- Seals the upright gap between a steel baffle and the removable side wall of a server cabinet.
- Datum: the outer face of the baffle's folded edge, at mid-height. The edge is 20 mm deep, front to back, and ends 917 mm above and below mid-height.
- The wall stands 20 mm away, up to 2 mm more or less, and comes off for service.
- Cabinet members begin 955 mm above and below mid-height. Between 925 and 955 mm, other seals butt against this one from the side.
- Rivet heads, 6.5 mm across and 1 mm high, stand on the folded edge.
- Pressure across the seal: 25 Pa.
- 3,000 a year, to be renewable on site.

With the wall up to 2 mm out, the seal needs plenty of travel at low force, which points to soft foam. I use flame-retardant polyurethane strip, 30 mm high when free. At the nominal 20 mm it gives up a third, and over the wall's scatter 8 to 12 mm, or 27 to 40%. A 25 mm strip would keep only 3 mm of squeeze at the far limit.

It is 20 mm deep, like the edge that it sticks to, and the foam closes over the 1 mm rivet heads. The length is 1,910 mm, which fills the height between the cabinet's members and gives the neighbouring seals a side to butt against. At the members it only touches, and its last 38 mm at each end overhang the folded edge, with little but the neighbouring seals behind them, so those two ends are the places to look for leaks.

The strip is bought with an adhesive back and cut square to length, so it needs no tool of its own and can be peeled off and replaced.

The model, in CadQuery:

```python
"""Wall seal, drawn free and centred on the origin: x runs from the baffle to the wall, and z is up.
The brief's datum, the outer face of the folded edge, is at x = -15."""

import cadquery as cq

RAIL_X = 267
FOAM_W, FOAM_D = 30, 20  # each is stuck to a flange of its own depth
BITE = 1  # added at both ends of the end and rail seals, which are drawn into their neighbours; this strip has none
WIPE = 2  # enters the length of the end seals only
SEAL_X = RAIL_X - WIPE
OUTER_X = 361
SIDE_END = 925
SIDE_TOP = SIDE_END + FOAM_W
NOTCH_L = 452
END_NOTCH = 866
CROSS_L = 680
SEAL_LENGTHS = {"wall": 2 * SIDE_TOP, "end": OUTER_X - SEAL_X + 2 * BITE, "long rail": NOTCH_L + 2 * BITE,
                "short rail": SIDE_END - END_NOTCH + 2 * BITE, "cross": CROSS_L}
kind = "wall"

result = cq.Workplane("XY").box(FOAM_W, FOAM_D, SEAL_LENGTHS[kind])
```
